A robot's cables rise through the middle of an oil-filled reducer, and this part keeps the two apart. It stands still while the turret turns round it at up to 29 rpm. Heights are from the underside of the deck that carries it.
- The deck has a 70 mm H7 bore, 25 mm long, with an O-ring groove at its lower mouth and three M5 threads on a 90 mm circle.
- Nine screw heads, 18 mm wide, stand under the deck on a 136 mm circle.
- Above the deck, the reducer's bore is 72 mm.
- A 70 × 90 × 10 lip seal in the turret runs on the part between 135 and 145 mm.
- The turret's ceiling is at 148 mm.
- Cables and a steel strip turn inside, within a 46 mm circle.
- 1,500 a year.

The 72 mm reducer bore and the 46 mm circle of moving cables leave room for a plain tube. I turn it from hollow C45 bar: 69.95 mm outside and 62 mm inside. The wall is 4 mm, and the cables keep 8 mm of air all round.

It goes in from below. A 104 mm flange, 6 mm thick, takes three M5 screws and stays 7 mm clear of the nine screw heads. The bore opens to 70 mm at the flange, so the cables meet no sharp step.

The tube ends at 146 mm, just past the seal and 2 mm under the ceiling. A lip seal would wear a groove in soft steel, so the top 16 mm is induction-hardened to 52 HRC. The outside is ground in one pass, for the seal, the O-ring and the deck's bore.

The top end comes up into the seal from the oil side, against the lip. A 1 mm chamfer at 45° would only bring it down to 68 mm, where a 70 mm shaft needs about 66 mm, so it could fold the lip and start a leak. The tube therefore ends in a smooth cone at 30° to the axis, 3.5 mm long and 66 mm at its end; the sealing lip runs below it, on the full diameter. The cone starts at 142.5 mm, though, and the dust lip at the top of a type AS seal would hang free over it. With the ceiling so near, the tube can't grow to meet it, so I ask the turret's designer to fit a 70 × 90 × 10 seal of type A, which has no dust lip. It can do without one there, since a grommet closes the turret round the cables and a plate closes the base.

The model, in OpenSCAD:

```openscad
// Cable tube, upright as fitted; the underside of the deck is at z = 140.

$fn = 180;
eps = 0.01;

SLIP = 0.05;  // off a spigot
CLEAR = 5.5;  // M5

DECK_Z = 140;
TUBE_D = 70;
TUBE_TOP = 286;
TUBE_FLANGE = 6;
TUBE_CONE = 3.5;  // a smooth lead-in at 30 degrees to the axis, so that the end doesn't fold the seal's lip
TUBE_END_D = 66;

FLANGE_D = 104;
BORE_D = 62;
MOUTH_D = 70;  // the bore flares to this at the underside of the flange
SCREW_CIRCLE = 90;
EDGE = 1;  // chamfer of the flange
BORE_EDGE = 0.9;  // chamfer of the bore at the top

FLANGE_Z = DECK_Z - TUBE_FLANGE;

module tube() {
    rotate_extrude()
        polygon([
            // outside, upward
            [FLANGE_D / 2 - EDGE, FLANGE_Z],
            [FLANGE_D / 2, FLANGE_Z + EDGE],
            [FLANGE_D / 2, DECK_Z - EDGE],
            [FLANGE_D / 2 - EDGE, DECK_Z],
            [(TUBE_D - SLIP) / 2, DECK_Z],
            [(TUBE_D - SLIP) / 2, TUBE_TOP - TUBE_CONE],
            [TUBE_END_D / 2, TUBE_TOP],
            // inside, downward
            [BORE_D / 2 + BORE_EDGE, TUBE_TOP],
            [BORE_D / 2, TUBE_TOP - BORE_EDGE],
            [BORE_D / 2, DECK_Z],
            [MOUTH_D / 2, FLANGE_Z]
        ]);
}

module screw_holes() {
    for (angle = [60 : 120 : 300])
        rotate([0, 0, angle])
            translate([SCREW_CIRCLE / 2, 0, FLANGE_Z - eps])
                cylinder(d = CLEAR, h = TUBE_FLANGE + 1);
}

difference() {
    tube();
    screw_holes();
}
```
